- Job: seal a robot's vacuum line against 100 mm balls and flat packs, and carry them.
- Datum: the holder's washer face, square to the cup's axis. The washer is 20 mm across.
- A hollow M6 screw on the axis clamps the part. Its flat head, 20 mm across and 2 mm high, sits on the goods' side and must not touch them. Clamped thickness: 5 to 8 mm.
- Room: 20 mm down from the datum, 60 mm across.
- Load at -0.6 bar: 29 N along the axis, at most a quarter of lip area times vacuum; 15 N sideways at the gripped face, but 10 N where it acts at the centre of a 100 mm ball, which levers on the lip.
- Air must pass between the screw's bore and the space under the part while it grips.
- Food contact; -30 °C, and 150 °C for short times.
- 10,000 a year, from presses that open in one direction.

The load rule needs 4 x 29 / 0.06 = 1,930 mm² of lip area, so the lip is 50 mm across. Food contact and 150 °C point to silicone, here 50 Shore A, compression moulded between two plates.

A 100 mm ball rises 6.5 mm into the lip, so the roof lies 7 mm above the lip. The inner cone, at 34.5°, is steeper than the ball there, and the lip touches first. The wall thins from 2.8 mm at its root to 0.6 mm, to conform and still spring back.

A recess 21 mm across and 4 mm deep sinks the screw's head. The 7 mm web above it is squeezed to seal the hole. Total height is 18 mm.

Four roof grooves run on as 2 mm channels to 40 mm diameter, to keep work drawn onto the roof from shutting the port. Beyond them, 5.7 mm of plain cone seals.

The boss has 2° of draft and no neck, so the plates part in one straight pull.

The model, in build123d:

```python
"""Cup. Z = 0 is the lip's plane and Z points up to the holder; the washer face, the brief's datum, is at Z = 18."""

from math import radians, tan
from build123d import *

LIP_D = 50  # for a 100 mm ball
LIP_EDGE = 0.5
HEIGHT = 18
SKIRT_SLOPE = 45
BOSS_D = 30
BOSS_DRAFT = 2  # the wall runs straight down into the skirt, with no undercut
SHOULDER_R = 4
BLEND_R = 3
HOLE_D = 6  # plain; passes the holder's hollow M6 x 1 screw
LIP_LAND = 0.3
ROOF_D = 29  # leaves a wall of 2.8 at the skirt's root
ROOF_Z = 7  # a 100 mm ball that lies on the lip stays clear of it
RECESS_D = 21  # sinks the flat head of the hollow screw
RECESS_DEPTH = 4  # a head up to 20 x 2 stays clear of a ball drawn onto the roof
RECESS_DRAFT = 1
RECESS_FLOOR_R = 0.5
RECESS_MOUTH_R = 0.8
LEAD_IN = 0.5  # for the screw's tip
GROOVES = 4
GROOVE_W = 3.5
GROOVE_DEPTH = 0.5  # at the roof's edge
INLET_DEPTH = 1  # deeper at the recess, where a ball presses into the roof
GROOVE_R = 0.3  # in the floor's corners, against tearing
CHANNEL_W = 2  # narrow, so that the vacuum doesn't press it shut
CHANNEL_DEPTH = 0.7
CHANNEL_START_D = 33  # the groove has narrowed to the channel here
CHANNEL_END_D = 38  # short of where the lip lifts from a ball that is pulled sideways
RUN_OUT = 1  # along the radius; outside d 40 the cone is an unbroken sealing band
MOUTH_D = LIP_D - 2 * LIP_LAND
BOSS_FOOT_Z = LIP_EDGE + (LIP_D - BOSS_D) / 2 * tan(radians(SKIRT_SLOPE))
SEAT_Z = ROOF_Z + RECESS_DEPTH


def corner(section, point):
    """The corner of a half section that lies at (radius, height)."""
    return section.vertices().sort_by_distance(point)[0]


def underside(radius):
    """The height of the roof, or of the inner cone, at that radius."""
    return ROOF_Z * min(1, (MOUTH_D - 2 * radius) / (MOUTH_D - ROOF_D))


def air_groove():
    """The room of one groove, along +X: it begins in the recess and ends in the air under the cone."""
    sections = [  # radius, width, depth
        (RECESS_D / 2 - RECESS_MOUTH_R, GROOVE_W, INLET_DEPTH),
        (ROOF_D / 2, GROOVE_W, GROOVE_DEPTH),
        (CHANNEL_START_D / 2, CHANNEL_W, CHANNEL_DEPTH),
        (CHANNEL_END_D / 2, CHANNEL_W, CHANNEL_DEPTH),
        (CHANNEL_END_D / 2 + 2 * RUN_OUT, CHANNEL_W, -CHANNEL_DEPTH),
    ]
    with BuildPart() as groove:
        for radius, width, depth in sections:
            with BuildSketch(Plane.YZ.offset(radius)):
                with Locations((0, underside(radius) + depth)):
                    RectangleRounded(width, 2 * INLET_DEPTH, GROOVE_R, align=(Align.CENTER, Align.MAX))
        loft(ruled=True)
    return groove.part


boss_foot = (BOSS_D / 2, BOSS_FOOT_Z)
shoulder = (BOSS_D / 2 - (HEIGHT - BOSS_FOOT_Z) * tan(radians(BOSS_DRAFT)), HEIGHT)
recess_mouth = (RECESS_D / 2, ROOF_Z)
recess_floor = (RECESS_D / 2 - RECESS_DEPTH * tan(radians(RECESS_DRAFT)), SEAT_Z)
hole_mouth = (HOLE_D / 2, SEAT_Z)
groove = air_groove()

with BuildPart() as cup:
    # Boss and skirt; the wall thins from its root to the sealing lip
    with BuildSketch(Plane.XZ) as body:
        Polygon(
            (MOUTH_D / 2, 0), (LIP_D / 2, 0), (LIP_D / 2, LIP_EDGE), boss_foot, shoulder,
            (0, HEIGHT), (0, ROOF_Z), (ROOF_D / 2, ROOF_Z),
            align=None,
        )
        fillet(corner(body, shoulder), SHOULDER_R)
        fillet(corner(body, boss_foot), BLEND_R)
    revolve(axis=Axis.Z)

    # Recess and hole for the hollow screw, which carries the air. Its head and the holder's washer
    # squeeze the 7 mm web by 1.2: that seals both faces and keeps the cup from turning
    with BuildSketch(Plane.XZ) as port:
        Polygon(
            (0, 0), (ROOF_D / 2, ROOF_Z), recess_mouth, recess_floor, hole_mouth,
            (HOLE_D / 2, HEIGHT), (0, HEIGHT),
            align=None,
        )
        fillet(corner(port, recess_mouth), RECESS_MOUTH_R)
        fillet(corner(port, recess_floor), RECESS_FLOOR_R)
        chamfer(corner(port, hole_mouth), LEAD_IN)
    revolve(axis=Axis.Z, mode=Mode.SUBTRACT)

    # The roof stops the work; the grooves keep the skirt open to the port as far as the sealing band
    with PolarLocations(0, GROOVES):
        add(groove, mode=Mode.SUBTRACT)

result = cup.part
```
